- Connects the rod of an air cylinder to a short link that pulls a clamp jaw shut.
- Datum: the rod's end face, on its axis. The rod has an M8 × 1.25 thread, 13 mm deep, and a flat end face about 14 mm across.
- A 5.96 mm pin crosses the axis 6.8 mm above the datum.
- The link's fork swings on that pin, up to 12° from the axis. Its slot is 5.2 mm wide and its floor lies 6 mm from the pin. Its cheeks reach 5.5 mm past the pin towards the rod.
- Pull: 302 N in normal use, 603 N at the highest air pressure.
- Dry, dusty indoor air; the joint is greased.
- 400 a year.

The fork's slot fixes the idea: a flat tongue on a threaded stud. I turn it from 12 mm C45 bar, then mill and ream the tongue and nickel plate the piece.

The tongue is 5 mm thick, leaving 0.2 mm in the slot, and its edges are chamfered to lead it in. Its nose ends 5.5 mm past the pin, 0.5 mm short of the slot's floor. Below it a collar only 0.8 mm thick leaves the same 0.5 mm under the fork's cheeks. The hole is 6 mm, so the pin has 0.04 mm of play.

The stud is 11 mm long and stops 2 mm short of the thread's end. A relief 2.5 mm long and 6.2 mm in diameter lets the shoulder seat on the rod. The pull alone gives 603 N / 30.2 mm² = 20 MPa there. At 12° the link also pulls 128 N sideways, which adds up to 128 × 9.3 / 23.4 mm³ = 51 MPa. The sum is still low for this steel.

The part in CadQuery (millimetres):

```python
"""Rod eye. Its shoulder is at z = 0, above the stud that goes into the rod."""

import cadquery as cq

M8 = (8, 1.25, 6.8)
STUD_RELIEF_D, STUD_RELIEF_W, STUD_CHAMFER = 6.2, 2.5, 0.9  # run-out of the M8 stud
LEAD_IN = 0.3
PIN_HOLE = 6
KNUCKLE_D = 12
NOSE_R = 6.5
KNUCKLE_TIP, KNUCKLE_CLEAR = 5.5, 6  # from a pin to the nose beyond it, and to the shoulder behind it
TONGUE_W = 5
EYE_REACH, EYE_STUD_L = 6.8, 11  # from the shoulder up to the pin, and down to the stud's tip


def stud_outline(length):
    """Half section of an M8 stud below a shoulder at z = 0, from its tip."""
    r, neck = M8[0] / 2, STUD_RELIEF_D / 2
    return [(0, -length), (r - STUD_CHAMFER, -length), (r, STUD_CHAMFER - length),
            (r, -STUD_RELIEF_W), (neck, -STUD_RELIEF_W), (neck, 0)]


r, collar_h = KNUCKLE_D / 2, EYE_REACH - KNUCKLE_CLEAR

tongue = (
    cq.Workplane("XZ", origin=(0, 0, EYE_REACH))
    .moveTo(-NOSE_R, -2 * NOSE_R)
    .lineTo(-NOSE_R, KNUCKLE_TIP - NOSE_R)
    .threePointArc((0, KNUCKLE_TIP), (NOSE_R, KNUCKLE_TIP - NOSE_R))
    .lineTo(NOSE_R, -2 * NOSE_R)
    .close()
    .moveTo(0, 0)
    .circle(PIN_HOLE / 2)
    .extrude(TONGUE_W / 2, both=True)
    .edges("%CIRCLE")
    .chamfer(LEAD_IN)  # leads the tongue into its fork, and the pin into its hole
    .intersect(cq.Workplane("XY", origin=(0, 0, collar_h)).circle(r).extrude(2 * KNUCKLE_CLEAR))
)

eye = (
    cq.Workplane("XZ")
    .polyline(stud_outline(EYE_STUD_L) + [(r, 0), (r, collar_h), (0, collar_h)])
    .close()
    .revolve(360, (0, 0), (0, 1))
    .union(tongue)
)

result = eye
```
